A drone's landing leg hangs from the wing's box spar between two upright cheeks, 6 mm aluminium plates that fork over the spar. We need the piece that runs along the spar's side and holds the cheeks to it, one on the front face and one on the back.

From the middle of the joint, at the spar's mid-height, the cheeks stand 17.3 mm to either side, measured to their centres. The spar rises 3 degrees outboard and the cheeks stand plumb, so they cross it 3 degrees out of square. Two M10 bolts pass through spar and both pieces, 55 mm to either side. The wheel stands 200 mm ahead of the spar, so a hard landing puts up to 20 kN vertically into one piece. The spar is 90 mm high. The wing skin leaves 100 mm of height, and a rib stands 118 mm outboard. Four go into each aircraft, so 96 a year.

The load runs up or down in the plane of the spar's face, so a flat strap on edge is stiff enough. It is laser-cut from 4 mm 6061-T6 and welded to the cheeks. The bolt holes are drilled to 10.1 mm after welding, in line through both straps, so that weld shrinkage cannot put them out of line.

Each hole takes 20 / 2 = 10 kN, and the bearing stress is 10,000 / (10.1 x 4) = 248 MPa, which unsoftened 6061-T6 carries. The hole edges lie about 30 mm from the cheeks, outside most of the metal that welding softens.

Between bolt and cheek the lever is about 35 mm. On a height of 80 mm that gives 10,000 x 35 / 4,267 = 82 MPa, which welded metal still holds. The 80 mm also stays within the spar's flat side. The strap is 160 mm long, which leaves 25 mm beyond each bolt, and its corners are rounded to the same 25 mm.

CAD program (OpenSCAD, mm):

```openscad
// Saddle strap. x runs outboard along the spar from the aircraft's middle, so the middle of the joint lies at x = 841; y runs up from the spar's mid-height.

$fn = 96;

CORNER = 25;
DIHEDRAL = 3;
LEG_X = 840;
SADDLE = [160, 80, 4];
SADDLE_BOLTS = 110;
SADDLE_HOLE = 10.1;

SADDLE_AT = round(LEG_X / cos(DIHEDRAL));
SADDLE_SCREWS = [for (side = [1, -1]) SADDLE_AT + side * SADDLE_BOLTS / 2];

module window(length, height, radius = CORNER) {
    offset(r = radius)
        square([length - 2 * radius, height - 2 * radius], center = true);
}

linear_extrude(height = SADDLE[2], center = true)
    difference() {
        translate([SADDLE_AT, 0])
            window(SADDLE[0], SADDLE[1]);
        for (s = SADDLE_SCREWS)
            translate([s, 0])
                circle(d = SADDLE_HOLE);
    }
```
